The front half of a toy robot's hollow head carries its face and lamps and closes on the rear half at a flat seam. Measured from the head's middle on the seam (x across, y forward, z up), the rear half has a rounded 105 × 81.5 mm rim, a tongue 0.8 high and 0.85 inside that rim, and ST2.2 screws at (±31.7, 24.7) and (±38.5, −17.9); the face, 94 × 66, seats at y = 36.8, with Ø4.4 posts at (±39, 3) that end at y = 31 and are screwed from behind, and a 0.5 mm gate stub under its chin; the lamp board seats at y = 30 on screws at (±20, 3.5), with four lamps on a circle of 10.4 mm radius round each of these, at 45° to x and z, and one at (0, −18.4). Ear flanges of Ø32.4, behind ears of Ø29.4, lie at x = ±50.2 to 51.4, z = −2.5, and a 60 × 33 neck with a 2.5 mm flange at z = −36 to −34.5. A child may lean on the crown with 70 N; 200,000 are needed a year.

The shell must hold many things in line and still leave a mould that opens straight, so it is ABS, injection moulded and parted on the seam. The wall is 1.6 mm, and its sides taper forward as draft.

The face lies in a recess with 0.1 mm of room round its foot and slightly more at the skin, from draft, on a 1.6 mm floor. Round windows of Ø11 let each lamp's light through, and four larger cut-outs open the hidden floor elsewhere. A small window under the chin gives the face's gate stub room.

The four closing bosses run the full depth from floor to seam. They are cored from under the face, which avoids thick plastic and hides the holes. A groove 1.0 mm deep takes the 0.8 mm tongue, so the rims close first. The ear and neck openings are halved by the seam, so ears and neck are trapped on closing without screws. Ribs back the ears' flanges and grip the neck's flange.

The model, in CadQuery:

```python
"""Head front shell."""

import math
import cadquery as cq

HEIGHT = 210
WALL = 1.6  # the outer skin
PLATE = 1.6  # floors and inner walls
RIB = 1.2
DRAFT = 1  # degrees
PIN_DRAFT = 0.6
SHUT_OFF = 3.5  # the lean of a notch's sides, where the mould's halves close on each other
GATE_ROOM = 0.7  # in front of a gate's stub, which stands up to 0.5 proud
FIT = 0.1  # between pieces that lie in each other
PLAY = 0.25  # between pieces that move
LIP_H = 0.8
LIP_FIT = 0.05
HEAD_LIP_INSET = 0.85
SCREW_L = 6.5
PILOT_D, CLEAR_D, BOSS_D, WELL_D = 1.75, 2.5, 4.4, 4.4
TUBE_D = WELL_D + 2 * RIB
HEAD_W, HEAD_H = 105, 81.5
HEAD_Z = HEIGHT - HEAD_H / 2
HEAD_SQUARE = 3.6  # how full the outline is: 2 would be an ellipse
HEAD_FRONT, HEAD_FRONT_SQUARE = 41, 12
HEAD_TAPER = 0.02  # the draft of both shells
HEAD_SCREWS = [(s * x, z) for x, z in ((31.7, 24.7), (38.5, -17.9)) for s in (1, -1)]
EAR_X = 53.6
EAR_Z = -2.5
EAR_R = 14.7
EAR_RING_R = 18.5
EAR_FLANGE_R, EAR_FLANGE_X = 16.2, (50.2, 51.4)
EAR_SEAT_R = EAR_FLANGE_R + GATE_ROOM
FACE_W = 94
FACE_H = 66
FACE_FLOOR, FACE_SEAT = 36.8, 31
FACE_SCREWS = [(39, 3), (-39, 3)]
GATE_RELIEF = (6, 2, 1.7)  # wide, high and deep
FACE_CUTOUTS = [(-26, 26, 19.5, 29), (8.5, 33, -27.5, -12.5), (-33, -8.5, -27.5, -12.5), (-4.5, 4.5, -10, 16.5)]  # x and z spans in the floor under the face
EYES, EYE_R, EYE_RING = [(20, 3.5), (-20, 3.5)], 11.7, 2.6
MOUTH_Z = -15.4
WINDOW_D = 11
LAMP_Y = 30
LAMPS_PER_EYE, LAMP_CIRCLE, MOUTH_LAMP_Z = 4, EYE_R - EYE_RING / 2, MOUTH_Z - 3  # the eyes' lamps stand right behind the face's eye rings
NECK = [(30, 0, 0), (29, 16.5, 10), (-29, 16.5, 10), (-30, 0, 0), (-29, -16.5, 10), (29, -16.5, 10)]  # from above; its sides lean by the shut-off's angle
NECK_FLANGE_Z, NECK_FLANGE, NECK_GRIP_X = (133.2, 134.8), 2.5, 18


def sin(degrees):
    return math.sin(math.radians(degrees))


def cos(degrees):
    return math.cos(math.radians(degrees))


def tan(degrees):
    return math.tan(math.radians(degrees))


def polar(r, angle, centre=(0, 0)):
    return centre[0] + r * cos(angle), centre[1] + r * sin(angle)


def across(y):
    """The plane at depth y, seen from behind."""
    return cq.Workplane("XZ", origin=(0, y, 0))


def oval(y, a, b, square=HEAD_SQUARE, count=36):
    """A smooth outline at depth y, between an ellipse (square = 2) and a rectangle."""
    points = []
    for k in range(count):
        angle = 275 + 360 * k / count
        u, v = polar((abs(cos(angle)) ** square + abs(sin(angle)) ** square) ** (-1 / square), angle)
        points.append(cq.Vector(a * u, y, b * v))
    return cq.Wire.assembleEdges([cq.Edge.makeSpline(points, periodic=True, parameters=list(range(count + 1)))])


def dome(square, taper, count):
    """(size, height) of the sections of a dome, as parts of the whole; the first lies a little past its base."""
    steps = []
    for k in range(-1, count):
        angle = 84 * k / (count - 1)
        size, height = polar((cos(angle) ** square + abs(sin(angle)) ** square) ** (-1 / square), angle)
        steps.append((size * (1 - taper * height), height))
    return steps


def pad(u0, u1, v0, v1, root, tip, draft=DRAFT, r=0, grow=0.0):
    """A drafted rib, wall or pocket that spans this rectangle, moved outward by grow, at its tip."""

    def section(out):
        sketch = cq.Sketch().rect(u1 - u0 + 2 * out, v1 - v0 + 2 * out)
        return sketch.vertices().fillet(r + out).reset() if r else sketch

    return (
        cq.Workplane("XZ", origin=((u0 + u1) / 2, root, (v0 + v1) / 2))
        .placeSketch(
            section(grow + abs(tip - root) * tan(draft)),
            section(grow).moved(cq.Location(cq.Vector(0, 0, root - tip))),
        )
        .loft(ruled=True)
    )


def oval_pad(a, b, root, tip, draft=DRAFT):
    flare = abs(tip - root) * tan(draft)
    return cq.Workplane(obj=cq.Solid.makeLoft([oval(root, a + flare, b + flare), oval(tip, a, b)], True))


def posts(points, d, root, tip, draft=PIN_DRAFT):
    """Drafted bosses or cored holes that are d across at their tips."""
    length = abs(tip - root)
    cone = cq.Solid.makeCone(
        d / 2 + length * tan(draft), d / 2, length,
        cq.Vector(0, 0, 0), cq.Vector(0, 0, 1 if tip < root else -1),
    )
    return across(root).pushPoints(points).eachpoint(lambda loc: cone.moved(loc), True)


def holes(points, d, start, end):
    return across(start).pushPoints(points).circle(d / 2).extrude(start - end)


def bores(points, d, mouth, floor):
    """Cored holes that are d across at their mouths and narrow by their draft."""
    return posts(points, d - 2 * abs(floor - mouth) * tan(PIN_DRAFT), mouth, floor)


def head_skin(inset=0.0):
    """The front of the head, reaching a little past the seam."""
    return cq.Workplane(obj=cq.Solid.makeLoft([
        oval((HEAD_FRONT - inset) * height, (HEAD_W / 2 - inset) * size, (HEAD_H / 2 - inset) * size)
        for size, height in dome(HEAD_FRONT_SQUARE, HEAD_TAPER, 28)
    ]))


def head_lip(inset, height):
    return oval_pad(HEAD_W / 2 - inset, HEAD_H / 2 - inset, -0.3, height)


def about_ear(profile, arc=360):
    """A profile of (x, r) points turned about the ears' axis, on both sides; half a turn lies on one side of the seam."""
    return (
        cq.Workplane(cq.Plane((0, 0, EAR_Z), (1, 0, 0), (0, 1, 0)))
        .polyline(profile).close()
        .revolve(arc, (0, 0, 0), (1, 0, 0))
        .mirror("YZ", union=True)
    )


def ear_rings():
    return about_ear([(48, 0), (EAR_X + 0.2, 0), (EAR_X, EAR_R + FIT), (EAR_X - 0.4, EAR_RING_R - 1.1), (EAR_X - 1.1, EAR_RING_R - 0.3), (48, EAR_RING_R + 0.3)], 180)


def ear_seats():
    """The seats of the ears, which lie in the seam."""
    seat = EAR_FLANGE_X[1] + FIT
    return about_ear([(EAR_FLANGE_X[0] - FIT, 0), (HEAD_W, 0), (HEAD_W, EAR_R + FIT), (seat + 0.2, EAR_R + FIT), (seat, EAR_SEAT_R), (EAR_FLANGE_X[0] - FIT, EAR_SEAT_R)])


def neck_opening():
    """The opening for the neck, which lies in the seam."""
    return (
        cq.Workplane("XY", origin=(0, 0, -HEAD_H))
        .polyline([(x, y) for x, y, _ in NECK]).close()
        .offset2D(PLAY, "intersection")
        .extrude(NECK_FLANGE_Z[0] + 0.5 - HEAD_Z + HEAD_H)
        .edges("|Z").edges(">Y or <Y").fillet(NECK[1][2] + PLAY)
    )


def head_room():
    """The inside of a head shell, widened for the ears' flanges."""
    return head_skin(WALL).union(about_ear([(47, 0), (EAR_FLANGE_X[1] - 0.3, 0), (EAR_FLANGE_X[1] - 0.3, EAR_SEAT_R), (47, EAR_SEAT_R)]))


def head_ribs():
    """Ribs behind the ears' flanges and round the neck's flange"""
    deep, neck = 42, NECK[1][1]
    grip = pad(NECK_GRIP_X - RIB / 2, NECK_GRIP_X + RIB / 2, -HEAD_H / 2, NECK_FLANGE_Z[1] + 3.7 - HEAD_Z, deep, neck - 1, PIN_DRAFT)
    notch = pad(0, 30, *(z - HEAD_Z for z in NECK_FLANGE_Z), 0, neck + NECK_FLANGE + PLAY, grow=0.05)
    ear_rib = pad(EAR_FLANGE_X[0] - 3.5, HEAD_W / 2, EAR_Z - RIB / 2, EAR_Z + RIB / 2, deep, EAR_FLANGE_R - 4, PIN_DRAFT)
    return grip.cut(notch).union(ear_rib).mirror("YZ", union=True)


EYE_LAMPS = [polar(LAMP_CIRCLE, 360 * (k + 0.5) / LAMPS_PER_EYE, centre) for centre in EYES for k in range(LAMPS_PER_EYE)]


def face_recess(grow=0.0, floor=FACE_FLOOR):
    return oval_pad(FACE_W / 2 + grow, FACE_H / 2 + grow, HEAD_FRONT + 1, floor).rotate((0, 0, 0), (0, 1, 0), 180)


def gate_relief():
    """A window in the corner of the face's recess, under the chin's skin: the stub of the face's gate stands free in it"""
    width, height, deep = GATE_RELIEF
    z = -FACE_H / 2 - RIB / 2
    return pad(-width / 2, width / 2, z - height / 2, z + height / 2, FACE_FLOOR - PLATE - 1, FACE_FLOOR + deep, SHUT_OFF)


floor = FACE_FLOOR - PLATE
room = (
    head_room()
    .cut(face_recess(RIB, floor))
    .cut(head_ribs())
    .cut(posts(HEAD_SCREWS, BOSS_D + 1, FACE_FLOOR, 0))
    .cut(posts(EYES, BOSS_D, FACE_FLOOR, LAMP_Y))
    .cut(posts(FACE_SCREWS, TUBE_D + 0.3, FACE_FLOOR, FACE_SEAT - PLATE))
)
behind = cq.Workplane("XY").box(500, 250, 500).translate((0, -125, 0))

shell = (
    head_skin()
    .cut(face_recess(FIT))
    .cut(behind)
    .union(ear_rings())
    .cut(room)
    .cut(head_lip(HEAD_LIP_INSET - LIP_FIT, LIP_H + 0.2).cut(head_lip(WALL + 1, LIP_H + 1)))
    .cut(ear_seats())
    .cut(neck_opening())
)

# the bosses are cored from under the face
shell = (
    shell
    .cut(bores(HEAD_SCREWS, PILOT_D, 0, SCREW_L))
    .cut(posts(HEAD_SCREWS, 3, FACE_FLOOR + 1, SCREW_L + PLATE))
    .cut(bores(EYES, PILOT_D, LAMP_Y, FACE_FLOOR))
)

# sockets take the posts of the face, which is screwed from behind
shell = (
    shell
    .cut(posts(FACE_SCREWS, BOSS_D + 2 * FIT, FACE_FLOOR + 1, FACE_SEAT))
    .cut(holes(FACE_SCREWS, CLEAR_D, FACE_SEAT + 1, FACE_SEAT - PLATE - 1))
)

shell = shell.cut(holes([*EYE_LAMPS, (0, MOUTH_LAMP_Z)], WINDOW_D, floor - 1, FACE_FLOOR + 1))  # light windows
shell = shell.cut(gate_relief())
for spans in FACE_CUTOUTS:
    shell = shell.cut(pad(*spans, FACE_FLOOR + 1, floor - 1, r=3))

result = shell
```
